Four of these carry a 215 g sealed contactor behind a 2 mm chassis sheet, on a 54 x 17 mm pattern, and also clamp its moulded base to its 1.21 mm brass frame. Measured along the axis from the underside of the frame's foot, each goes in from below through a 3.03 mm hole, passes a base bore that narrows from 3.7 to 3.5 mm, holds an M3 x 0.5 nut from 8.5 to 11.9 mm, and then takes the sheet and the customer's M3 nut, ending below 29.6 mm; under the foot, a frame leg stands 3.29 mm from the axis with a 1 mm bend in the corner. It must not turn while either nut is tightened, and a sideways 75 g shock, acting 23 mm behind the sheet, pulls 158 N x 23/(2 x 17) = 107 N on it; 80,000 are needed a year.

The stud has to go in from one side, resist turning and take a pull of 107 N. At 80,000 a year it is cold headed from C10C steel, which is ductile enough to head and roll, then nickel plated.

- **Head:** 4.5 mm across and 1.2 mm thick, it takes the pull. The flat beside the bend reaches 2.29 mm from the axis, so a radius of 2.25 mm just seats.
- **Knurl:** 3.2 mm across in a 3.03 mm hole, over the frame's full 1.21 mm, it stops turning. The 3 mm thread passes the same hole first.
- **Shank:** 2.7 mm, close to the blank size for a rolled M3 thread.
- **Thread:** the last 16 mm of the 23.1 mm above the head. It starts 1.4 mm before the first nut and leaves 9.2 mm beyond the sheet for a washer and nut.

The shock adds 107/5.03 = 21 MPa in the thread, which is low for this steel.

The part in CadQuery (millimetres):

```python
"""Stud."""

import cadquery as cq

CAN_H = 43.3
RIM_GAP = 0.2
SPIGOT_H = 1.5
BOSS_H = 6.4
BASE_Z = CAN_H + RIM_GAP - SPIGOT_H
STUD_D = 3
STUD_TOP = 57.5
STUD_HEAD_D, STUD_HEAD_H, KNURL_D, STUD_SHANK_D, STUD_THREAD_L = 4.5, 1.2, 3.2, 2.7, 16
FRAME_T = 1.21
FOOT_Z = BASE_Z - BOSS_H
STUD_Z = FOOT_Z - FRAME_T
STUD_L = STUD_TOP - STUD_Z

thread_z = STUD_L - STUD_THREAD_L
stud = (
    cq.Workplane("XZ")
    .polyline([
        (0, -STUD_HEAD_H), (STUD_HEAD_D / 2, -STUD_HEAD_H), (STUD_HEAD_D / 2, 0), (KNURL_D / 2, 0),
        (KNURL_D / 2, FRAME_T), (STUD_SHANK_D / 2, FRAME_T + 0.5), (STUD_SHANK_D / 2, thread_z),
        (STUD_D / 2, thread_z), (STUD_D / 2, STUD_L), (0, STUD_L),
    ])
    .close()
    .revolve(360, (0, 0), (0, 1))
    .faces(">Z").edges().chamfer(0.35)
)

result = stud
```
